- Job: carry one motor of an eight-rotor drone out from its hub. Distances are radii from the hub centre.
- Root: two clamps, each 8 mm wide, centred at 78 and 142 mm and bored to suit. A 3 mm dowel enters from below at 78.
- Motor: axis at 600 mm; two vertical M4 screws pass right through at 582 and 618.
- A bracing-line holder has a 7.5 mm peg that enters from below at 546.
- Three 3 mm motor leads run from hub to tip, protected from the blades.
- Two aluminium parts, 21.7 mm across, are glued into the ends. A sleeve with a 20 mm bore reaches 80 mm into the root and backs the wall under both clamps. A plug reaches 48 mm into the tip, with passages for the leads, and keeps the motor screws from crushing the tube.
- Flight load: 34 N upward at the motor.
- Landing load, on four of the arms: 285 N up at radius 202, with 143 N outward acting 170 mm below the axis.
- The tip should move no more than 3 mm at full thrust.
- The workshop can't cut fibre composites. It needs 480 a year.

A round tube carries bending in any direction and hides the leads, so I use stock 25 x 1.5 mm in 6061-T6, sawn to 556 mm and anodised. It starts 4 mm inside the inner clamp and ends 8 mm beyond the outer motor screw.

The worst section is at the outer clamp's face, radius 146. Landing gives 285 x 0.056 + 143 x 0.17 = 40 N m there. Over 614 mm³ that is 66 MPa, against a yield of 240. Stiffness decides the size: full thrust lifts the tip 2 mm, where a 20 x 1.5 tube would give 4.

All holes are drilled in one jig, so the motor stands square to the dowel. The M4 holes are 4.5 mm and go through both walls. The dowel's 3.1 mm hole and the peg's 8 mm hole pierce only the lower wall.

The part in FreeCAD (millimetres):

```python
"""Arm tube."""

import FreeCAD as App
import Part
from FreeCAD import Vector

MOTOR_RADIUS = 600
M4_CLEAR = 4.5
TUBE_D, TUBE_WALL = 25, 1.5
TUBE_R = TUBE_D / 2
TUBE_FROM, TUBE_TO = 70, 626
CLAMP_AT = (78, 142)
DOWEL_HOLE = 3.1
MOUNT_BOLTS = 36
ANCHOR_AT = 546
PEG_HOLE = 8
MOUNT_POINTS = [(-MOUNT_BOLTS / 2, 0), (MOUNT_BOLTS / 2, 0)]

start = Vector(TUBE_FROM, 0, 0)
along = Vector(1, 0, 0)
length = TUBE_TO - TUBE_FROM
tube = Part.makeCylinder(TUBE_R, length, start, along).cut(
    Part.makeCylinder(TUBE_R - TUBE_WALL, length, start, along)
)
# Turn the seam to the side, clear of the holes
tube.rotate(Vector(0, 0, 0), along, 90)

# The mount holes go through both walls
holes = [
    Part.makeCylinder(M4_CLEAR / 2, 2 * TUBE_D, Vector(MOTOR_RADIUS + x, y, -TUBE_D))
    for x, y in MOUNT_POINTS
]
# The dowel and peg holes go through the lower wall only
holes.append(Part.makeCylinder(DOWEL_HOLE / 2, TUBE_D, Vector(CLAMP_AT[0], 0, -TUBE_D)))
holes.append(Part.makeCylinder(PEG_HOLE / 2, TUBE_D, Vector(ANCHOR_AT, 0, -TUBE_D)))

for hole in holes:
    tube = tube.cut(hole)

result = tube
Part.show(result)
```
